Braking energy from a robot's servos is burnt in a resistor on the front of its beam, and this plate carries the resistor and its cover. The datum is the centre of four M5 threads in the beam's face, 60 mm apart across and 44 mm in height, at mid-height of the 110 mm high beam. The resistor (40 x 230 mm, 0.4 kg, M4 holes 216 mm apart) stands upright on the datum's vertical line, its middle 43 mm lower. The cover measures 123 x 262 mm inside, with its middle 12.5 mm to the left and 53 mm below the datum; M4 screws enter its sides 110 mm above and below that middle, 12 mm from the beam. A 6 mm cable comes from behind, under the beam, and an M5 earth lead ends here. 200 a year.

The resistor is more than twice as tall as the beam, so the plate has to reach past the beam above and below. I make it 122 x 260 mm from 2 mm DC01, laser-cut, folded and powder coated. It fits inside the cover with 0.5 mm of play at each side.

Two 20 mm flanges along the long edges stiffen it and hold the clinch nuts for the cover's side screws. The top and bottom edges stay flat, out of the way of rising air.

The resistor's two clinch nuts stand out behind the plate. They lie 65 mm above and 151 mm below the beam's mid-height, beyond its 55 mm half-height, so the plate still sits flat on the beam.

A 14 mm grommet hole low on the left takes the cable from behind, and the earth stud sits above it, also below the beam. The spot round the stud is masked from the powder coat, front and hole, so that the earth terminal meets bare steel.

CAD program (build123d, mm):

```python
"""Resistor plate.

The part's origin is the middle of its back, which lies on the beam: x to the right, y up, z away from the beam. The brief's datum is at (12.5, 53, 0).
The places below count from the robot's origin, where the datum is at x = -55, z = 330.
"""

from collections import namedtuple
from build123d import *

UP = (0, 0, 1)
LEFT = (-1, 0, 0)
RIGHT = (1, 0, 0)
FRONT = (0, -1, 0)
BACK = (0, 1, 0)
CUT = Mode.SUBTRACT
THIN = 2
THICK = 3
RELIEF = 0.5  # a flange begins this far from the bend next to it
SHEET_PLAY = 0.5  # on each side where one folded and coated box goes into another
LIP = 20
CLEARANCE = {3: 3.4, 4: 4.5, 5: 5.5, 6: 6.6, 8: 9, 10: 11, 12: 13.5}
CLINCH = {3: (4.2, 6.3, 1.5), 4: (5.4, 7.9, 2), 5: (6.4, 8.7, 2)}
EARTH_STUD = (5, 12)
BEAM_W = 170
BEAM_H = 110
BEAM_Z = 275
SMALL_GROMMET_HOLE = 14
RESISTOR_COVER, RESISTOR_COVER_XZ, RESISTOR, RESISTOR_XZ = (127, 266, 88), (-67.5, 277), (40, 230, 20), (-55, 287)
CRADLE = (200, 262, 55)


def span(middle, size):
    return middle - size / 2, middle + size / 2


def middle(ends):
    return (ends[0] + ends[-1]) / 2


def extent(ends):
    return ends[-1] - ends[0]


def frame(origin, z=UP, x=None):
    """A place whose z axis points the given way."""
    return Plane(origin, x_dir=x or (BACK if abs(z[0]) == 1 else RIGHT), z_dir=z).location


def spots(xs, ys, zs):
    """Every combination of the given coordinates."""
    xs, ys, zs = (v if isinstance(v, (tuple, list)) else (v,) for v in (xs, ys, zs))
    return [(x, y, z) for x in xs for y in ys for z in zs]


BEAM_FRONT = -BEAM_W / 2
RESISTOR_PLATE_AT = frame((RESISTOR_COVER_XZ[0], BEAM_FRONT, RESISTOR_COVER_XZ[1]), FRONT)
RESISTOR_AT, RESISTOR_INLET_AT = frame((RESISTOR_XZ[0], BEAM_FRONT - THIN, RESISTOR_XZ[1]), FRONT), frame((-104, BEAM_FRONT, 180), BACK)
RESISTOR_EARTH_AT = frame((-104, BEAM_FRONT - THIN, 235), FRONT, UP)
Screws = namedtuple("Screws", "head d length grip places clinch")


def screws(head, d, length, grip, out, points, on=(Pos(),), clinch=0):
    """Screws that enter their threads at the points of each place in on; the heads stand grip further out. clinch: they enter sheet so thick, with a nut in its far face."""
    return Screws(head, d, length, grip, [at * frame(p, out) for at in on for p in points], clinch)


RESISTOR_PLATE_SCREWS = screws("Cap", 5, 10, THIN, FRONT, spots(span(RESISTOR_XZ[0], 60), BEAM_FRONT, span(BEAM_Z + BEAM_H / 2, 44)))
RESISTOR_SCREWS = screws("Button", 4, 6, THIN, UP, spots(0, span(0, RESISTOR[1] - 14), 0), [RESISTOR_AT], THIN)
RESISTOR_PLATE_W, BUTTON_BOX_W = (width - 2 * (THIN + SHEET_PLAY) for width in (RESISTOR_COVER[0], CRADLE[0]))
RESISTOR_COVER_SCREWS = [screws("Button", 4, 8, THIN + SHEET_PLAY, out, spots(x, span(0, 220), 12), [RESISTOR_PLATE_AT], THIN) for x, out in zip(span(0, RESISTOR_PLATE_W), (LEFT, RIGHT))]


def rod(d, zs, on=(Pos(),), mode=Mode.ADD):
    """A cylinder along z of each place."""
    with Locations(*(at * Pos(0, 0, middle(zs)) for at in on)):
        Cylinder(d / 2, abs(extent(zs)), mode=mode)


def prism(plane, corners, depth, radius=0, mode=Mode.ADD):
    """An outline with rounded corners, extruded between two offsets of its plane."""
    with BuildSketch(plane.offset(depth[0])) as outline:
        Polygon(*corners, align=None)
        if radius:
            fillet(outline.vertices(), radius)
    extrude(outline.sketch, extent(depth), dir=plane.z_dir, mode=mode)


def slab(xs, ys, depth, radius, plane=Plane.XY, mode=Mode.ADD):
    prism(plane, [(xs[0], ys[0]), (xs[1], ys[0]), (xs[1], ys[1]), (xs[0], ys[1])], depth, radius, mode)


def folded(plane, corners, t, depth, radii=None):
    """Sheet bent at right angles, left of the line through the corners; inner radii are one thickness unless given."""
    lefts = [(Vector(b) - Vector(a)).normalized().rotate(Axis.Z, 90) * t for a, b in zip(corners, corners[1:])]
    near = [Vector(c) for c in corners]
    far = [c + a + b for c, a, b in zip(near, [Vector(), *lefts], [*lefts, Vector()])]
    with BuildSketch(plane.offset(depth[0])) as section:
        Polygon(*near, *far[::-1], align=None)
        for k in range(1, len(corners) - 1):
            inner, outer = (far[k], near[k]) if lefts[k - 1].cross(lefts[k]).Z > 0 else (near[k], far[k])
            radius = radii[k - 1] if radii else t
            fillet(section.vertices().sort_by_distance(inner)[0], radius)
            fillet(section.vertices().sort_by_distance(outer)[0], radius + t)
    extrude(section.sketch, extent(depth), dir=plane.z_dir)


def pan(width, height, t, x_walls, y_walls, x_lip=0, y_lip=0):
    """A sheet box on z = 0 with walls of the given heights (0: none) at -x, +x and -y, +y, lips turned inward, and closed corners."""
    bend = 2 * t + RELIEF
    for plane, size, across, walls, others, lip, corner in ((Plane.XZ, width, height, x_walls, y_walls[::-1], x_lip, t + 0.3), (Plane.YZ, height, width, y_walls, x_walls, y_lip, 0)):
        if not any(walls):
            continue
        ends = [[(s * size / 2, 0)] + [(s * size / 2, wall)] * bool(wall) + [(s * (size / 2 - lip), wall)] * bool(lip) for s, wall in zip((-1, 1), walls)]
        folded(plane, ends[0][::-1] + ends[1], t, [s * (across / 2 - bend * bool(other)) for s, other in zip((-1, 1), others)])
        for s, wall in zip((-1, 1), walls):
            if wall:
                slab((s * size / 2, s * (size / 2 - t)), (bend, wall - bend * bool(lip)), [e * (across / 2 - corner * bool(other)) for e, other in zip((-1, 1), others)], 0, plane)


def bore(at, places, d, zs):
    """Holes at places of the product, in the piece that stands at at."""
    rod(d, zs, [at.inverse() * place for place in places], CUT)


def clearance(at, *patterns):
    for s in patterns:
        bore(at, s.places, CLEARANCE[s.d], (0, s.grip))


def clinch_holes(at, *patterns):
    for s in patterns:
        bore(at, s.places, CLINCH[s.d][0], (-s.clinch, 0))


def stud_holes(at, *places):
    bore(at, places, EARTH_STUD[0], (-THICK, 0))


with BuildPart() as plate:
    pan(RESISTOR_PLATE_W, RESISTOR_COVER[1] - 3 * THIN, THIN, (LIP, LIP), (0, 0))
    clearance(RESISTOR_PLATE_AT, RESISTOR_PLATE_SCREWS)
    clinch_holes(RESISTOR_PLATE_AT, RESISTOR_SCREWS, *RESISTOR_COVER_SCREWS)
    bore(RESISTOR_PLATE_AT, [RESISTOR_INLET_AT], SMALL_GROMMET_HOLE, (-THIN, 0))
    stud_holes(RESISTOR_PLATE_AT, RESISTOR_EARTH_AT)

result = plate.part
```
